The bearing housing at a lift arm's elbow is open at the top and needs closing, to keep grease in and dust out. Measured from its top face, the housing is 165.1 mm across with a 94.96 mm bore and four M6 threads on a 140 mm circle. The fixed hollow shaft inside ends 6 mm below that face. A mains cable comes up the shaft on the axis and must be gripped here by a bought 90° elbow gland, so that it turns with the housing, about 165° each way. The gland has an M16 × 1.5 thread 15 mm long and a lock nut 5 mm thick, and neither may touch the shaft. Indoor use; 300 a year.

The load is only a cable's weight and twist, so strength hardly matters and fit does. I turn the cap from a sawn slice of 6061 aluminium, which needs no paint.

A spigot of 94.9 mm, 4 mm deep, centres it in the bore and keeps the gland on the shaft's axis. The flange matches the housing's 165.1 mm, with a 3 mm chamfer on its upper edge.

The gland sets the height. The roof is 8 mm thick with a plain 16.5 mm hole, so 7 mm of thread is left below for the 5 mm lock nut. With the cap 14 mm high, the thread ends 5 mm above the shaft. An 85 mm pocket under the roof gives the nut its place. A plain hole with a nut lets the fitter turn the gland's outlet to the right side before tightening, which a tapped hole would not.

Four countersunk M6 screws leave the top flush.

The part in CadQuery (millimetres):

```python
"""Elbow cap."""

import cadquery as cq

# the elbow's sizes
outer = 95
housing_d = 165.1
nut_d = 80
cap_circle = 140

CAP_H, CAP_SPIGOT, CAP_EDGE = 14, 4, 3
CAP_ROOF, GLAND_WAY = 8, 16.5  # where the elbow's cap takes its gland
CLEARANCE = {3: 3.4, 4: 4.5, 5: 5.5, 6: 6.6, 8: 9, 10: 11, 12: 13.5}
SUNK = 2.24  # a countersunk head, in diameters

screw = 6
spigot = outer - 0.1

cap = (
    cq.Workplane("XY")
    .circle(housing_d / 2)
    .extrude(CAP_H)
    .faces(">Z")
    .edges()
    .chamfer(CAP_EDGE)
)

# spigot, hollowed over the nut
cap = (
    cap.faces("<Z")
    .workplane(origin=(0, 0, 0))
    .circle(spigot / 2)
    .extrude(CAP_SPIGOT)
    .faces("<Z")
    .workplane(origin=(0, 0, 0))
    .hole(nut_d + 5, CAP_SPIGOT + CAP_H - CAP_ROOF)
    .faces("<Z")
    .edges()
    .chamfer(0.8)
)

# gland and cap screws
cap = (
    cap.faces(">Z")
    .workplane(origin=(0, 0, 0))
    .hole(GLAND_WAY)
    .faces(">Z")
    .workplane(origin=(0, 0, 0))
    .polarArray(cap_circle / 2, 45, 360, 4)
    .cskHole(CLEARANCE[screw], SUNK * screw, 90)
)

result = cap
```
